Back and sides of an outdoor meter box, 20,000 a year. Datum: inside of the back, lower edge, centre line (x across, y up), in mm.

- Roof: side skirts 304.6 apart inside, underside at y 433.5. The back skirt, welded on, reaches down to y 418, its inside 3 behind the datum. Floor: 300.4 wide, fixed between the sides.
- Front plane 128 out. A 1.5 cover with 12 deep side flanges must not stand out past the sides.
- Two insulators, placed blind from the front: M5 screws at (±36.5, 223), pulled with 900 N. Their cones, 9.6 across and 2.2 high at (±15.5, 175 and 271), push sideways with 323 N.
- More M5 screws: (0, 183), (0, 253), (132, 212), (132, 238). M4: (-71, 144.5), for a ground connector 29 wide and 9 high that mustn't turn. It and the neutral's support, on the two screws at x 0, need bare metal under them to bond to the box. Screw tips reach 6 behind the datum and mustn't touch the house wall.
- Conduit holes of 44, 50, 63 or 75, opened on site: back (0, 57); each side 54 up, 52 out. Closed, they resist 45 N.
- Rain; four wall screws.

The volume pays for a progressive die, and the many forms in the back need one. I use 1.5 mm galvanised steel, folded on the brake and painted after welding.

The sides stand 304 mm apart outside, 0.3 mm clear of each skirt. Near the front they step in 3 mm, so the cover's flanges don't stand out.

Bare sheet would give an M5 screw under two threads. Collars drawn out behind it make 3.2 mm, or four threads. The cones sit in blind pits 2.5 mm deep with 0.2 mm play, so no slot lets water in. Low ribs guide the insulators to them.

Four embossed bosses with 7 mm holes stand 5 mm off the back. Their faces lie 6.5 mm behind the datum, 0.5 mm beyond the furthest screw tip.

Each conduit circle is lanced except for two ties: 8, 7, 6 and 5 mm wide toward the middle. The smallest disc therefore gives way first. The 45 N push is still to be tested.

CAD program (FreeCAD, mm):

```python
"""Body."""

from math import cos, radians, tan
import FreeCAD as App
import Part
from FreeCAD import Vector

T, BEND_R = 1.5, 1.5
HEIGHT, WIDTH, DEPTH = 435, 304, 128  # depth from the inside of the back wall
BODY_H = HEIGHT - T - BEND_R
JOG, JOG_AT, JOG_ANGLE = 3, 114.5, 25  # step for the cover's flanges
TUCK, TUCK_FROM = 10, 405  # top corners cut back, so that the cover swings in under the cap
PIP_D, PIP_H, COVER_PIP = 3, 0.8, (123, 308)  # depth, height
BOSS_D, BOSS_H, WALL_HOLE = 17, 5, 7
BOSSES = [(x, y) for x in (-63.5, 63.5) for y in (41, 395.5)]
NEST = 0.3  # play of cap and bottom on the side walls
CAP_BACK = 3 * T
WELD_D = 4
DIMPLE_D, DIMPLE_AT, FLOOR_WELDS = 6, 423, [(depth, 8) for depth in (18, 89)]  # dimples that the welds are made on
KO_CUT, KO_TILT = 0.05, 2  # paint seals the cuts
KO_RINGS = [  # diameter, ties from and to, and each half's fold and tilt; the halves are tilted where they were stepped
    (75, (-6.8, 1.2), (-6.8, KO_TILT), (1.2, KO_TILT)),
    (63, (-4.1, 2.9), (-6.8, KO_TILT), (2.9, 0)),
    (50, (-1.4, 4.6), (-6.8, KO_TILT), (4.6, 3)),
    (44, (-0.4, 4.6), (-8.5, 0), (6.3, 0))]
KO_BACK = 57
KO_SIDE = (52, 54)
CENTRE, JAW_PITCH = 223, 73
POLE = JAW_PITCH / 2
LUG_ANGLE = 45
WIDE_PLAY = 0.3
PIT_D, PIT_H = 5, 2.5  # two cones on each block sit in blind pits of the back wall and keep it from turning
TENONS = [(15.5, y) for y in (-48, 48)]
PITS = [(s * x, CENTRE + y) for s in (-1, 1) for x, y in TENONS]
RIB_L, RIB_W, RIB_H = 10, 2.6, 1.2  # pressed into the back wall, they lead the blocks to their places
RIBS = [(s * x, CENTRE + y, s * a) for s in (-1, 1) for x, y, a in ((51, 60, 0), (52.2, -49.5, LUG_ANGLE))]
NEUTRAL_AT = 218
SUPPORT_HOLE = 35
GROUND_AT = (-71, 144.5)
GROUND_L = 29
GROUND_W = 9
GROUND_PIPS = [(GROUND_AT[0] + s * (GROUND_L / 2 - PIP_D), GROUND_AT[1] + (GROUND_W + PIP_D) / 2 + WIDE_PLAY) for s in (-1, 1)]  # against turning
BLOCK_SCREWS = [(x, CENTRE) for x in (-POLE, POLE)]
SUPPORT_SCREWS = [(0, NEUTRAL_AT + y) for y in (-SUPPORT_HOLE, SUPPORT_HOLE)]
SPARE_SCREWS = [(132, y) for y in (212, 238)]
TAPPED = [(5, at) for at in BLOCK_SCREWS + SUPPORT_SCREWS + SPARE_SCREWS] + [(4, GROUND_AT)]
COLLAR_H = {4: 1.5, 5: 1.7}  # four full threads; they and the seats of support and ground connector stay bare of paint
SIDE, LIP, M = (WIDTH - T) / 2, (WIDTH - T) / 2 - JOG, T / 2


def both_sides(half):
    return [(-x, y) for x, y in half[::-1]] + half


BODY_LINE = both_sides([(SIDE, -M), (SIDE, JOG_AT - JOG / tan(radians(JOG_ANGLE))), (LIP, JOG_AT), (LIP, DEPTH)])
X, Y, Z = Vector(1, 0, 0), Vector(0, 1, 0), Vector(0, 0, 1)
FLAT = App.Rotation()
FLIP = App.Rotation(X, 180)
INTO_SHEET = App.Placement(Vector(0, 0, -T), FLAT)


def prism(points, way):
    return Part.Face(Part.makePolygon(points + points[:1])).extrude(way)


def bent(line, length, t=T, r=BEND_R):
    """Sheet bent along a middle line."""
    points = [Vector(x, 0, z) for x, z in line]
    ways = [(b - a).normalize() for a, b in zip(points, points[1:])]
    middle_r = r + t / 2
    stops = [(points[0], ways[0])]  # points of the middle line and its direction there
    for p, a, b in zip(points[1:], ways, ways[1:]):
        half = a.getAngle(b) / 2
        reach = middle_r * tan(half)
        inward = (b - a).normalize() * (middle_r / cos(half) - middle_r)
        stops += [(p - a * reach, a), (p + inward, (a + b).normalize()), (p + b * reach, b)]
    stops.append((points[-1], ways[-1]))

    left = [p + way.cross(Y) * (t / 2) for p, way in stops]
    right = [p - way.cross(Y) * (t / 2) for p, way in stops]
    edges = [Part.LineSegment(left[i], right[i]).toShape() for i in (0, -1)]
    for q in (left, right):
        edges += [Part.LineSegment(a, b).toShape() for a, b in zip(q[::3], q[1::3])]
        edges += [Part.Arc(a, b, c).toShape() for a, b, c in zip(q[1::3], q[2::3], q[3::3])]
    section = Part.Face(Part.Wire(Part.sortEdges(edges)[0]))
    return section.extrude(Vector(0, length, 0))


def pressed(place, shape):
    """A shape raised on the sheet's face, and the same shape sunk into its back."""
    return shape.transformed(place.toMatrix()), shape.transformed((place * INTO_SHEET).toMatrix())


def emboss(place, length, width, height):
    """Raised along Z of a place on the sheet's face."""
    foot_r, top_r = width / 2 + height, width / 2
    if length == width:
        return pressed(place, Part.makeCone(foot_r, top_r, height))
    x = (length - width) / 2
    bar = prism([Vector(-x, -foot_r, 0), Vector(-x, foot_r, 0), Vector(-x, top_r, height), Vector(-x, -top_r, height)],
                Vector(2 * x, 0, 0))
    end = Part.makeCone(foot_r, top_r, height, Vector(0, 0, 0), Z, 180)
    ends = [end.rotated(Vector(0, 0, 0), Z, -s * 90).translated(Vector(s * x, 0, 0)) for s in (-1, 1)]
    return pressed(place, bar.multiFuse(ends).removeSplitter())


def half_shear(place, d, height):
    return pressed(place, Part.makeCylinder(d / 2, height))


def collar(place, d, height):
    ring = Part.makeCylinder((d + T) / 2, height)
    hole = Part.makeCylinder(d / 2, 2 * (height + T), Vector(0, 0, -height - T))
    return ring.transformed(place.toMatrix()), hole.transformed(place.toMatrix())


def tilted(folds, end):
    """The face of a sheet that takes a new tilt at each fold."""
    points = [(next(iter(folds)), 0)]
    for (x, tilt), to in zip(folds.items(), [*folds, end][1:]):
        points.append((to, points[-1][1] + abs(to - x) * tan(radians(tilt))))
    return points


def lanced(body, place, d, ties, left, right):
    """A disc cut free but for its ties."""
    face = tilted(left, -d)[::-1] + tilted(right, d)
    outline = face + [(x, z - T) for x, z in face[::-1]]
    sheet = prism([Vector(x, -d, z) for x, z in outline], Vector(0, 2 * d, 0))
    base = Vector(0, 0, -2 * T)
    hole = Part.makeCylinder(d / 2, 4 * T, base)
    strip = Part.makeBox(ties[1] - ties[0], 2 * d, 4 * T, Vector(ties[0], -d, -2 * T))
    blank = Part.makeCylinder(d / 2 - KO_CUT, 4 * T, base).fuse(strip.common(hole)).removeSplitter()
    disc = sheet.common(blank)
    matrix = place.toMatrix()
    return body.cut(hole.transformed(matrix)).fuse(disc.transformed(matrix)).removeSplitter()


def knockout(body, place):
    left, right = {}, {}
    for d, ties, (left_fold, left_tilt), (right_fold, right_tilt) in KO_RINGS:
        left[left_fold], right[right_fold] = left_tilt, right_tilt
        body = lanced(body, place, d, ties, left, right)
    return body


body = bent(BODY_LINE, BODY_H)
body = body.cut(prism([Vector(-WIDTH, TUCK_FROM, DEPTH), Vector(-WIDTH, BODY_H, DEPTH - TUCK), Vector(-WIDTH, BODY_H, DEPTH)],
                      Vector(2 * WIDTH, 0, 0)))

features = []  # what each adds and what it takes away
for x, y in BOSSES:
    features.append(emboss(App.Placement(Vector(x, y, -T), FLIP), BOSS_D, BOSS_D, BOSS_H))
wall_holes = [Part.makeCylinder(WALL_HOLE / 2, 4 * BOSS_H, Vector(x, y, -2 * BOSS_H)) for x, y in BOSSES]
for x, y, angle in RIBS:
    features.append(emboss(App.Placement(Vector(x, y, 0), App.Rotation(Z, angle)), RIB_L, RIB_W, RIB_H))
for d, (x, y) in TAPPED:
    features.append(collar(App.Placement(Vector(x, y, -T), FLIP), d, COLLAR_H[d]))
for x, y in PITS:
    features.append(emboss(App.Placement(Vector(x, y, -T), FLIP), PIT_D, PIT_D, PIT_H))
features.append(emboss(App.Placement(Vector(0, DIMPLE_AT, -T), FLIP), DIMPLE_D, DIMPLE_D, CAP_BACK - 2 * T))
for x, y in GROUND_PIPS:
    features.append(half_shear(App.Placement(Vector(x, y, 0), FLAT), PIP_D, PIP_H))
for s in (-1, 1):
    features.append(half_shear(App.Placement(Vector(s * (LIP + M), COVER_PIP[1], COVER_PIP[0]), App.Rotation(Y, s * 90)), PIP_D, PIP_H))
    for depth, y in FLOOR_WELDS:
        features.append(emboss(App.Placement(Vector(s * (SIDE - M), y, depth), App.Rotation(Y, -s * 90)), WELD_D, WELD_D, NEST))
body = body.multiFuse([raised for raised, sunk in features]).removeSplitter()
body = body.cut([sunk for raised, sunk in features] + wall_holes).removeSplitter()

body = knockout(body, App.Placement(Vector(0, KO_BACK, 0), FLAT))
for s in (-1, 1):
    body = knockout(body, App.Placement(Vector(s * (SIDE - M), KO_SIDE[1], KO_SIDE[0]), App.Rotation(Y, -s * 90)))

result = body
Part.show(result)
```
